Close the cable side of a robot's shoulder against water jets (IP65) and keep hands off the harness. From the shoulder axis, x rearward and z up, the casting's flat rim follows an R65 arc about the axis, a hollow R228 front, R14.5 corners centred at (-22.5, -119.5) and (78.5, -119.5), an R38 bulge centred at (55, -81.5) and a hollow R52.5 back. The rim is 5.5 mm wide and has M4 threads at (-32.7, 50.3), (38.6, 46), (-54.1, -26), (87.9, -78.6), (-29.2, -126.2) and (85.2, -126.2). A foam gasket, 1 mm thick when squeezed, lies on it. Cables and their tie stand 13.4 mm above the rim near x = -3.5. The upper arm swings past at a radius of 70 mm from the axis. It carries no load but knocks. 1,000 a year.

The upper arm passes 5 mm outside the rim's top arc, so nothing may stand beyond the rim. I follow its outline and let the wall lean inward as it rises, 11.5 mm over a depth of 17 mm. Only at the back does the face run nearly straight, so the lean there goes from 1.7 mm at the rim's hollow to 15 mm at its bulge. That lean also frees the part from a plain two-plate mould without slides.

PC-ABS V0 is tough and flame retardant, and takes paint. A wall of about 2.6 mm leaves 14.4 mm inside. With the gasket that is 15.4 mm above the rim, 2 mm clear of the cable tie.

The six screw heads sit in notches 8 mm wide, on seats 3 mm thick. Holes of 5.5 mm pass the 5 mm shoulders of the screws, which stop on the casting, so the plastic isn't clamped and the foam keeps its squeeze. Inside, R1.3 rounds the corners under the face; outside, the edge has R2. Two shallow strips are recessed 1.5 mm into the face.

The part in CadQuery (millimetres):

```python
"""Far shoulder cover.

The origin lies on the shoulder axis (J2), level with the cover's rim. The outlines are drawn with y up;
the finished part is mirrored, so its x points rearward, its y down and its z outward.
"""

import math
import cadquery as cq

J2_Z = 335
DRAFT = 1.2  # degrees, on the walls of the screw notches; the lip at the rim has twice as much
SLOPE = math.tan(math.radians(DRAFT))
CLEAR = {2: 2.4, 3: 3.4, 4: 4.5, 5: 5.5}
HEAD = {2: (3.8, 1.5), 3: (5.5, 2.5), 4: (7, 3), 5: (8.5, 4)}  # ISO 4762: diameter, key
STEPPED = {3: (4, 4, 1.8, 2), 4: (5, 6, 2.8, 2.5)}  # low head shoulder screws: shoulder, thread length, head height, key
CHEEK_R = 65
CHEEK_CORNER = 14.5
CHEEK_FOOT = (-37, 93, 201)  # front, rear and bottom of the cheek's outline
COVER_WALL, COVER_SEAT, COVER_SCREW, SCREW_INSET, LIP, RECESS, COVER_EDGE = 2.6, 3, 4, 5, 1.5, 1.5, 2
COVER_FILLET = COVER_WALL / 2  # inside, where a cover's face meets its wall and its recessed strips
SHOULDER_COVER = (17, 11.5)  # depth, and how far the wall leans in over it
COVE = [(12, 11.7), (SHOULDER_COVER[0] - COVER_WALL, 13.4)]  # height and inset, inside, under its face


def outline(circles, inset=0.0, least=1.0):
    """The closed line that runs anticlockwise round circles (x, y, r); r < 0 is hollow, r = 0 a sharp corner."""
    normals = []
    for (x, y, r), (u, v, s) in zip(circles, circles[1:] + circles[:1]):
        a = math.atan2(v - y, u - x) - math.acos(max(-1, min(1, round((r - s) / math.hypot(u - x, v - y), 12))))
        normals.append(cq.Vector(math.cos(a), math.sin(a)))
    arcs = []
    for k, (x, y, r) in enumerate(circles):
        a, b, radius = normals[k - 1], normals[k], r - inset
        kept = radius if radius * r > 0 and abs(radius) >= least else math.copysign(least, r) if r else 0
        centre = cq.Vector(x, y)
        if kept != radius:
            centre = centre + (a + b) * ((radius - kept) / (1 + a.dot(b)))
        start = math.atan2(a.y, a.x)
        turn = (math.atan2(b.y, b.x) - start) % math.tau - (math.tau if r < 0 else 0)
        middle = cq.Vector(math.cos(start + turn / 2), math.sin(start + turn / 2))
        arcs.append([centre + n * kept for n in (a, middle, b)])
    edges = []
    for (a, middle, b), (c, _, _) in zip(arcs, arcs[1:] + arcs[:1]):
        edges += [cq.Edge.makeThreePointArc(a, middle, b)] if a != b else []
        edges += [cq.Edge.makeLine(b, c)] if b != c else []
    return cq.Wire.assembleEdges(edges)


def blend(a, b, r):
    """The circle of radius r that carries an outline smoothly from circle a to circle b."""
    p, q, d = abs(r - a[2]), abs(r - b[2]), math.dist(a[:2], b[:2])
    turn = math.atan2(b[1] - a[1], b[0] - a[0]) + math.copysign(math.acos((p * p + d * d - q * q) / (2 * p * d)), r)
    return a[0] + p * math.cos(turn), a[1] + p * math.sin(turn), r


def slab(circles, levels):
    """The solid through an outline at several (height, inset); a level may bring an outline of its own."""
    wires = [outline((*own, circles)[0], inset).moved(cq.Location((0, 0, h))) for h, inset, *own in levels]
    return cq.Solid.makeLoft(wires, True)


def slabs(outlines, levels):
    return cq.Workplane(obj=cq.Compound.makeCompound([slab(circles, levels) for circles in outlines]))


def polar(circle, angle, inset):
    return circle[0] + (circle[2] - inset) * math.cos(math.radians(angle)), circle[1] + (circle[2] - inset) * math.sin(math.radians(angle))


def flank(circle, inset, y):
    """The point at y on a long arc of an outline, inset from it."""
    reach = circle[2] - inset
    return circle[0] - math.copysign(math.sqrt(reach**2 - (y - circle[1]) ** 2), circle[0]), y


CHEEK_TOP = (0, J2_Z, CHEEK_R)
CHEEK_TOE, CHEEK_HEEL = [(x + way * CHEEK_CORNER, CHEEK_FOOT[2] + CHEEK_CORNER, CHEEK_CORNER) for x, way in zip(CHEEK_FOOT, (1, -1))]


def cheek(knee_z, knee_r, back_r):
    knee = (CHEEK_FOOT[1] - knee_r, knee_z, knee_r)
    return [CHEEK_TOP, blend(CHEEK_TOP, CHEEK_TOE, -228), CHEEK_TOE, CHEEK_HEEL, knee, blend(knee, CHEEK_TOP, back_r)]


SHOULDER = cheek(253.5, 38, -52.5)  # the hollow in its back lets J2 reach -90
SHOULDER_FACE = cheek(228, 120, 3000)
SHOULDER_COVE = cheek(228, 120, -800)  # inside a cover, where its wall leans evenly into its face
SHOULDER_HOLES = [polar(CHEEK_TOP, 123, SCREW_INSET), flank(SHOULDER[1], SCREW_INSET, y=309), polar(CHEEK_TOE, 225, SCREW_INSET),
                  polar(CHEEK_HEEL, 315, SCREW_INSET), polar(SHOULDER[4], 5, SCREW_INSET), polar(CHEEK_TOP, 50, SCREW_INSET)]


def leaning(depth, inset):
    """(height, inset) of a wall that rises from an upright lip and leans in."""
    return [(0, 0), (LIP, LIP * 2 * SLOPE), (depth, inset)]


def hollowed(levels):
    """The same levels, one wall further in."""
    slopes = [math.atan2(h1 - h0, i1 - i0) for (h0, i0), (h1, i1) in zip(levels, levels[1:])] + [0]
    rows = [(-1, (COVER_WALL - math.cos(slopes[0])) / math.sin(slopes[0]))]
    for (h, inset), a, b in zip(levels[1:], slopes, slopes[1:]):
        reach = COVER_WALL / math.cos((a - b) / 2)
        rows.append((h - reach * math.cos((a + b) / 2), inset + reach * math.sin((a + b) / 2)))
    return rows


def notches(holes, z0, r0, z1, r1):
    """Round notches for the screw heads, widening from r0 at z0 to r1 at z1."""
    cone = cq.Solid.makeCone(r0, r1, z1 - z0)
    return (
        cq.Workplane("XY", origin=(0, 0, z0))
        .pushPoints(holes)
        .eachpoint(lambda loc: cone.moved(loc), useLocalCoordinates=True)
    )


SHOULDER_STRIPS = [[(-45, 217, 0), (-22.5, 241, 7.5), (-35, 288.5, 9.5), (-70, 301, 0)],
                   [(100, 213, 0), (100, 372, 0), (64, 372, 0), (51, 354, 7), blend((51, 354, 7), (79, 237, 7), -420), (79, 237, 7)]]

levels, depth = leaning(*SHOULDER_COVER), SHOULDER_COVER[0]

body = (
    cq.Workplane(obj=slab(SHOULDER, [*levels[:2], (*levels[2], SHOULDER_FACE)]))
    .faces(">Z").edges().fillet(COVER_EDGE)
    .cut(slabs(SHOULDER_STRIPS, [(depth - RECESS, 0.8), (depth + 1, -0.5)]))
)

strips = (
    slabs(SHOULDER_STRIPS, [(depth - RECESS - COVER_WALL, -0.5), (depth, -4.5)])
    .faces("<Z").edges().fillet(COVER_FILLET)
)

room = cq.Workplane(obj=slab(SHOULDER, [*hollowed(levels)[:2], *[(*level, SHOULDER_COVE) for level in COVE]]))
old_edges = cq.Compound.makeCompound(room.edges().vals() + strips.edges().vals())
room = room.cut(strips)

# Round the top of the cover's room, and round the strips that have just been sunk into it
sunk_edges = room.edges().filter(
    lambda e: old_edges.distance(cq.Vertex.makeVertex(*e.positionAt(0.5).toTuple())) > 0.001
)
room = room.faces(">Z").edges().add(sunk_edges).fillet(COVER_FILLET)

# Outside and room of a cover whose screw heads sit in notches
r, top = HEAD[COVER_SCREW][0] / 2 + 0.5, 60
screw_holes = (
    cq.Workplane("XY", origin=(0, 0, -1))
    .pushPoints(SHOULDER_HOLES)
    .circle(CLEAR[STEPPED[COVER_SCREW][0]] / 2)
    .extrude(COVER_SEAT + 2)
)
outside = body.cut(notches(SHOULDER_HOLES, COVER_SEAT, r, top, r + top * SLOPE)).cut(screw_holes)
inside = room.cut(notches(SHOULDER_HOLES, -2, r + 1.9, top, r + 2 + top * SLOPE))

# a shoulder cover's origin lies on J2
result = outside.cut(inside).translate((0, -J2_Z, 0)).mirror("XZ")
```
